Between the elbow gear of a robot arm and its forearm goes this part. It must let the forearm come off without opening the gear's grease room.

Zero is the gear's output face. The output is Ø85, with sixteen M4 threads, 10 deep, on Ø77. The gear's outer screws have their heads up to −7, on Ø102.

The forearm's inner face lies at +12. It is the floor of a recess Ø96 and 3 deep, which centres the forearm, and has sixteen M4 × 12 screws on Ø86, fitted from its far side with 5 mm of casting under their heads.

In a crash the joint carries up to 375 N m about its axis or 320 N m of tilting. The gear's rated screws are class 12.9. The part moves with the arm, so weight counts. Make 300 a year.

The forearm may only be unscrewed from outside if something else closes the gear, so this is a solid disc with two rings of screws. I turn it from 6061 bar, then drill and tap it.

A recess 3 mm deep centres it on the Ø85 output, and its Ø96 rim centres the forearm. Sixteen M4 × 16 screws hold it to the gear, with their heads sunk 4.5 mm, below the forearm's face. They get 8.5 mm of the 10 mm thread.

The forearm's threads lie between those screws, turned by half a pitch, which leaves about 3 mm of metal between thread and head recess. They are blind, so no grease follows them. The disc goes onto the output with flange sealant, because a dry face would let grease creep to the gear screws' holes.

At 375 N m each gear screw must hold 375 / (16 × 0.0385) = 610 N by friction. At about 6.7 kN of preload and a friction of 0.12 it holds 800 N.

A pocket Ø62 and 8 deep in the outer face takes out 65 g and leaves a 4 mm web.

The model, in build123d:

```python
"""Elbow output flange. The gear's output face, zero in the brief, lies on z = 34 here; the forearm is toward +z."""

import math
from typing import NamedTuple
from build123d import *

FIT = 0.04  # off a spigot that centres in an H7 seat
LEAD = 0.5  # lead-in chamfer
BREAK = 0.3
CAST_BREAK = 0.5  # where a cut face meets the cast skin within reach of a hand
PITCH = {2.5: 0.45, 3: 0.5, 4: 0.7, 5: 0.8, 6: 1, 8: 1.25, 10: 1.5, 20: 1.5}
CLEARANCE = {2.5: 2.9, 3: 3.4, 4: 4.5, 5: 5.5, 6: 6.6, 8: 9}
COUNTERBORE = {2.5: 5, 3: 6, 4: 8, 5: 10, 6: 11, 8: 14}
TRACK_CORNER = 4


class Round(float):
    """A radius at a corner of a section, where a plain number is a chamfer."""


class Seat(NamedTuple):
    """A round recess, bored from a face."""

    face: Plane
    d: float
    depth: float
    lead: float = LEAD


class Spigot(NamedTuple):
    """A round step, left standing in a face that is `outer` across."""

    face: Plane
    d: float
    depth: float
    outer: float
    lead: float = LEAD


class Rim(NamedTuple):
    """The broken edge round the face of a drum or boss."""

    face: Plane
    d: float
    lead: float = CAST_BREAK


class Holes(NamedTuple):
    """Like holes in a face: drilled, tapped, reamed or countersunk; `sink` is the depth of a counterbore, and `lead` a chamfer at the mouth."""

    face: Plane
    spots: list
    d: float
    depth: float
    kind: str = "drilled"
    sink_d: float = 0
    sink: float = 0
    lead: float = 0


class Track(NamedTuple):
    """A groove along an arc between two radii, `half` degrees to each side of its middle."""

    face: Plane
    inner: float
    outer: float
    depth: float
    middle: float
    half: float
    corner: float = TRACK_CORNER


def top(z):
    return Plane((0, 0, z), x_dir=(1, 0, 0), z_dir=(0, 0, 1))


def polar(radius, angle):
    return radius * math.cos(math.radians(angle)), radius * math.sin(math.radians(angle))


def ring(circle, count, phase=0):
    return [polar(circle / 2, phase + 360 * k / count) for k in range(count)]


def tapped(face, spots, m, depth, lead=0):
    return Holes(face, spots, m, depth, "tapped", lead=lead)


def clear(face, spots, m, depth, sink=0, lead=0):
    return Holes(face, spots, CLEARANCE[m], depth, "drilled", COUNTERBORE[m] if sink else 0, sink, lead)


def tap_drill(holes):
    """Diameter and depth of the hole under a thread."""
    return holes.d - PITCH[holes.d], holes.depth + 2 * PITCH[holes.d]


class Reducer(NamedTuple):
    """A hat-type strain-wave unit with its crossed roller bearing. Its brim lies on z = 0, its output faces +z."""

    name: str
    size: int
    ratio: int
    d: float
    high: float
    brim: float
    pilot: float  # the recess in the brim
    cord: float  # of the O-ring, in a groove of its own outside that pilot
    m: float
    circle: float
    screws: int
    screw_l: float
    out_d: float
    out_h: float
    out_circle: float
    out_screws: int
    mesh: float  # pitch circle of the teeth
    race: float  # pitch circle of the rollers
    flange: float  # thickness of the motor's flange under the brim
    grams: tuple  # flexspline, outer ring, circular spline, wave generator

    @property
    def ring_top(self):
        return self.high - self.out_h - 1

    @property
    def o_ring(self):
        return self.pilot + 2

    @property
    def spots(self):
        return ring(self.circle, self.screws, 180 / self.screws)

    @property
    def out_spots(self):
        return ring(self.out_circle, self.out_screws, 180 / self.out_screws)

    @property
    def clamp_holes(self):
        return clear(top(self.ring_top), self.spots, self.m, self.ring_top)

    @property
    def flange_holes(self):
        return clear(top(0), self.spots, self.m, self.flange)

    @property
    def out_holes(self):
        return tapped(top(self.high), self.out_spots, self.m, min(self.out_h + 1, 2.5 * self.m))

    def threads_in(self, face):
        """The tapped holes of the link that carries the unit."""
        return tapped(face, self.spots, self.m, self.screw_l - self.ring_top - self.flange + 2 * PITCH[self.m])


SIZE_25 = Reducer("Elbow", 25, 100, d=110, high=34, brim=4.5, pilot=88, cord=1.5, m=4, circle=102, screws=12, screw_l=40,
                  out_d=85, out_h=10, out_circle=77, out_screws=16, mesh=64, race=86, flange=8, grams=(130, 500, 620, 190))


class Output(NamedTuple):
    """A flange on a reducer's output. It shuts the grease in, and takes the link's screws on a wider circle, between its own."""

    reducer: Reducer
    d: float
    thick: float
    recess: float  # centres it on the reducer
    screw_l: float
    sink: float
    circle: float
    link_screw_l: float
    grip: float  # of the link under those screws' heads

    @property
    def face(self):
        return top(self.reducer.high + self.thick)

    @property
    def spots(self):
        return ring(self.circle, self.reducer.out_screws)

    @property
    def holes(self):
        return clear(self.face, self.reducer.out_spots, self.reducer.m, self.thick, self.sink)

    @property
    def threads(self):
        return tapped(self.face, self.spots, self.reducer.m, self.link_screw_l - self.grip + 2 * PITCH[self.reducer.m])

    def holes_in(self, face, wall):
        """The counterbored holes of the link."""
        return clear(face, self.spots, self.reducer.m, wall, wall - self.grip, BREAK)


ELBOW_OUTPUT = Output(SIZE_25, d=96, thick=12, recess=3, screw_l=16, sink=4.5, circle=86, link_screw_l=12, grip=5)
ELBOW_OUTPUT_POCKET = (62, 8)
ON = (Align.CENTER, Align.CENTER, Align.MIN)
INTO = (Align.CENTER, Align.CENTER, Align.MAX)


def section(points, plane=Plane.XZ):
    """Half the section of a round body, from its corners: (diameter, height), and a chamfer or a Round."""
    with BuildSketch(plane) as sketch:
        Polygon(*[(d / 2, height) for d, height, *_ in points], align=None)
        for d, height, *edge in points:
            if edge:
                corner = sketch.vertices().sort_by_distance((d / 2, height, 0))[0]
                (fillet if isinstance(edge[0], Round) else chamfer)(corner, edge[0])
    return sketch.sketch


def about_z(points, mode=Mode.ADD):
    revolve(section(points), Axis.Z, mode=mode)


def turned(outside, inside):
    """Revolves a piece from its two contours, each from the low end to the high one."""
    about_z([*outside, *inside[::-1]])


def sector(face, inner, outer, middle, half, corner=0):
    """A piece of a ring, as a sketch."""
    with BuildSketch(face) as sketch:
        with BuildLine():
            low, high = CenterArc((0, 0), inner, middle - half, 2 * half), CenterArc((0, 0), outer, middle - half, 2 * half)
            Line(low @ 0, high @ 0)
            Line(low @ 1, high @ 1)
        make_face()
        if corner:
            fillet(sketch.vertices(), corner)
    return sketch.sketch


def track_outline(t):
    return sector(t.face, t.inner, t.outer, t.middle, t.half, t.corner)


def machine(*features):
    """Cuts seats, spigots, rims, tracks and holes out of the piece that is being built."""
    for f in features:
        if isinstance(f, Track):
            extrude(track_outline(f), amount=f.depth, dir=-f.face.z_dir, mode=Mode.SUBTRACT)
            continue
        with Locations(f.face):
            if isinstance(f, Seat):
                Cylinder(f.d / 2, f.depth, align=INTO, mode=Mode.SUBTRACT)
                if f.lead:
                    Cone(f.d / 2, f.d / 2 + f.lead, f.lead, align=INTO, mode=Mode.SUBTRACT)
            elif isinstance(f, Spigot):
                with BuildPart(mode=Mode.PRIVATE) as waste:
                    about_z([(f.d - 2 * f.lead, 0), (f.outer + 8, 0), (f.outer + 8, -f.depth), (f.d, -f.depth), (f.d, -f.lead)])
                add(waste.part, mode=Mode.SUBTRACT)
            elif isinstance(f, Rim):
                with BuildPart(mode=Mode.PRIVATE) as waste:
                    about_z([(f.d - 2 * f.lead, 0), (f.d + 2, 0), (f.d + 2, -f.lead - 1)])
                add(waste.part, mode=Mode.SUBTRACT)
            else:
                with Locations(*f.spots):
                    Cylinder(f.d / 2, f.depth, align=INTO, mode=Mode.SUBTRACT)
                    if f.kind == "tapped":
                        Cylinder(tap_drill(f)[0] / 2, tap_drill(f)[1], align=INTO, mode=Mode.SUBTRACT)
                    elif f.kind == "countersunk":
                        with Locations((0, 0, 1 - f.sink_d / 2)):
                            Cone(1, f.sink_d / 2 + 3, f.sink_d / 2 + 2, align=ON, mode=Mode.SUBTRACT)
                    elif f.sink:
                        Cylinder(f.sink_d / 2, f.sink, align=INTO, mode=Mode.SUBTRACT)
                    if f.lead:
                        mouth = (f.sink_d or f.d) / 2
                        Cone(mouth, mouth + f.lead, f.lead, align=INTO, mode=Mode.SUBTRACT)


def elbow_output_contours():
    o, (pocket, depth) = ELBOW_OUTPUT, ELBOW_OUTPUT_POCKET
    seat_z, face_z = o.reducer.high, o.face.origin.Z
    outside = [(o.d - FIT, seat_z - o.recess, LEAD), (o.d - FIT, face_z, LEAD)]
    return outside, [(o.reducer.out_d, seat_z - o.recess, LEAD), (o.reducer.out_d, seat_z), (0, seat_z), (0, face_z - depth), (pocket, face_z - depth), (pocket, face_z, LEAD)]


with BuildPart() as piece:
    turned(*elbow_output_contours())
    machine(ELBOW_OUTPUT.holes, ELBOW_OUTPUT.threads)

result = piece.part
```
